- Two motor-driven slides pull themselves along one beam; this is the toothed bar that both use.
- Pinions: module 2, 20°, 24 teeth, upright axes, 42 mm from the straight flank of the seat. Their teeth run from 3 to 21 mm above the seat's floor. Between them, their centres cover 774 mm of the beam, and about 26 mm more at each end when a slide runs into its buffer.
- Seat: a milled groove in an aluminium beam, 21 mm wide and 2 mm deep, with a straight flank on the side away from the pinions. M5 threads may be placed in its floor.
- Above: the motor shelves pass 24 mm over the seat's floor.
- Tooth force: 400 N rated, 1,200 N peak, from either pinion.
- Runs open, inside a fence.
- Quantity: 300 a year.

At the peak, a module 2 tooth with 17 mm in mesh sees about 1,200 / (17 × 2 × 0.48) = 74 MPa in bending. Plain C45 carries that without hardening, so I start from 20 mm square bar, drill it, cut the teeth, straighten it and blacken it. Drawn bar bows when teeth are cut into one side.

The bar's back lies against the seat's flank. The pinions push sideways with 1,200 × tan 20° = 437 N, and that force goes into the flank. It acts about 10.5 mm higher than the flank does, so the screws must keep the bar from tipping: 437 × 10.5 / 7.5 = 612 N, even if one screw takes it all. A tightened M5 holds several times that.

Seven M5 screws at 148 mm hold it down. The shelves pass only 4 mm above the bar, less than the height of an M5 head, so the heads sink into 6 mm counterbores. These stay 3.2 mm behind the tooth roots.

With 150 teeth the rack is 942 mm long. That covers the 774 mm of travel and keeps a slide in mesh while it squeezes its buffer. Each end is cut through the middle of a gap, so no thin half tooth is left there.

CAD program (FreeCAD, mm):

```python
"""Rack. Module 2, 20 degrees; its pitch line is x = 0, and a gap lies at y = 0."""

import math
import FreeCAD as App
import Part
from FreeCAD import Vector


def grid(us, vs):
    return [(u, v) for u in us for v in vs]


def row(first, pitch, count):
    return [first + k * pitch for k in range(count)]


CLEAR = {3: 3.4, 4: 4.5, 5: 5.5, 6: 6.6, 8: 9, 10: 11, 12: 13.5, 20: 22}  # ISO 273, medium
COUNTERBORE = {5: (9.5, 6), 6: (11, 7), 8: (14, 9)}  # diameter, depth
MODULE = 2
RACK_TEETH = 150
RACK_W = 20
RACK_PITCH = math.pi * MODULE
RACK_SCREWS = grid([10.5], row(36, 148, 7))

slope = math.tan(math.radians(20))
gap = [(x, side * (RACK_PITCH / 4 - x * slope)) for x, side in ((-MODULE, -1), (1.25 * MODULE, -1), (1.25 * MODULE, 1), (-MODULE, 1))]

# The toothed side runs from the middle of the first gap to the middle of the last
length = RACK_TEETH * RACK_PITCH
back = RACK_W - MODULE
root = 1.25 * MODULE
teeth = [Vector(u, v + y, 0) for y in row(0, RACK_PITCH, RACK_TEETH + 1) for u, v in gap][2:-2]
points = [Vector(back, 0, 0), Vector(root, 0, 0)] + teeth + [Vector(root, length, 0), Vector(back, length, 0)]
profile = Part.Face(Part.makePolygon(points + points[:1]))
rack = profile.extrude(Vector(0, 0, RACK_W))

# Counterbored screw holes, heads at the top
head_d, head_depth = COUNTERBORE[5]
holes = []
for x, y in RACK_SCREWS:
    hole = Part.makeCylinder(CLEAR[5] / 2, RACK_W + 2, Vector(x, y, -1))
    head = Part.makeCylinder(head_d / 2, head_depth + 1, Vector(x, y, RACK_W - head_depth))
    holes.append(hole.fuse(head))

result = rack.cut(Part.makeCompound(holes))
Part.show(result)
```
